Behind an optical ferrule, two guide pins 4.6 mm apart must be kept from moving lengthwise, and 50,000 of the pieces that do so are needed a year. Each pin is 0.7 mm thick, with a neck 0.4 mm thick and 0.35 mm long directly behind the ferrule's 7.0 x 3.0 mm rear face, and eight fibres leave between the pins in a band 3 mm wide that bows downward. A spring clip presses the piece against the ferrule with about 20 N; level with the pins' axis it touches from 2.9 mm off centre outward, and its push must act at that level. The clip's slot, open below, ends 1.6 mm above the axis, and its upper corners have a radius of 1.5 mm.

Pins and fibres are already in place when this piece goes on, so it has to drop over them from above. It is a flat comb, blanked from 0.3 mm stainless steel 304, which leaves 0.05 mm of play in the necks.

Two slots 0.48 mm wide pass the necks but not the 0.7 mm pins. A middle slot 3.4 mm wide clears the fibres and is open below, where they bow. The webs between the slots are 0.36 mm, more than the sheet's thickness, so they blank cleanly. So does the root of each ear, 0.35 mm of sheet over the pin's slot.

At each side an ear 1.0 mm tall, centred on the axis, reaches to the ferrule's edge. Above the ears the piece is only 5.0 mm wide, and it ends 1.1 mm above the axis in corners of 0.4 mm radius. The rounded corners of the clip's slot ask for this. A piece 5.7 mm wide and as high as the ferrule's face would fit between the slot's straight sides, but 1 mm above the axis the clip reaches in to 2.6 mm off centre and that piece would reach out to 2.85 mm. They would overlap by 0.25 mm a side, and by more higher up, so the clip could push above the axis. The smaller top clears the clip by 0.18 mm, and 0.5 mm of sheet is left over the fibres. The ears thus take all of the clip's 20 N, which bears on 2 x 0.6 x 1.0 mm, or 17 MPa.

The part in FreeCAD (millimetres):

```python
"""Pin keeper, drawn lying flat: x is the height above the pins' axis, y runs across, and z is through the sheet."""

import FreeCAD as App
import Part
from FreeCAD import Vector

COLLAR_W = 7.0
PIN_PITCH = 4.6
PIN_NECK = 0.4
PIN_SLOT = 0.48
KEEPER_T = 0.3
KEEPER_EAR = 0.5
KEEPER_TOP = 1.1
KEEPER_TOP_W = 5.0
FIBRE_SLOT = 3.4
FIBRE_ROOM = 0.6
KEEPER_SIDE = [(KEEPER_TOP, KEEPER_TOP_W / 2), (KEEPER_EAR, KEEPER_TOP_W / 2), (KEEPER_EAR, COLLAR_W / 2), (-KEEPER_EAR, COLLAR_W / 2),
               (-KEEPER_EAR, (PIN_PITCH + PIN_SLOT) / 2), (PIN_NECK / 2, (PIN_PITCH + PIN_SLOT) / 2), (PIN_NECK / 2, (PIN_PITCH - PIN_SLOT) / 2),
               (-KEEPER_EAR, (PIN_PITCH - PIN_SLOT) / 2), (-KEEPER_EAR, FIBRE_SLOT / 2), (FIBRE_ROOM, FIBRE_SLOT / 2)]


def both_sides(half):
    """A closed outline from its half on the +y side."""
    return [*half, *[(x, -y) for x, y in reversed(half)], half[0]]


def upright_edges(shape):
    """The edges that run through the sheet."""
    return [e for e in shape.Edges if abs(e.tangentAt(e.FirstParameter).z) > 0.999]


def at_height(edge, x):
    """Whether an upright edge stands at the height x."""
    return abs(edge.CenterOfMass.x - x) < 1e-4


# flat; its slots drop over the pins' necks and the fibres; its ears take the clip's push level with the axis, and its top clears the corners of the clip's slot
outline = Part.makePolygon([Vector(x, y, 0) for x, y in both_sides(KEEPER_SIDE)])
keeper = Part.Face(outline).extrude(Vector(0, 0, KEEPER_T))
keeper = keeper.makeFillet(0.15, [e for e in upright_edges(keeper) if not at_height(e, FIBRE_ROOM) and not at_height(e, KEEPER_TOP)])
# the floor of the fibre slot
keeper = keeper.makeFillet(0.2, [e for e in upright_edges(keeper) if at_height(e, FIBRE_ROOM)])
# the top corners, inside the rounded corners of the clip's slot
keeper = keeper.makeFillet(0.4, [e for e in upright_edges(keeper) if at_height(e, KEEPER_TOP)])

result = keeper
Part.show(result)
```
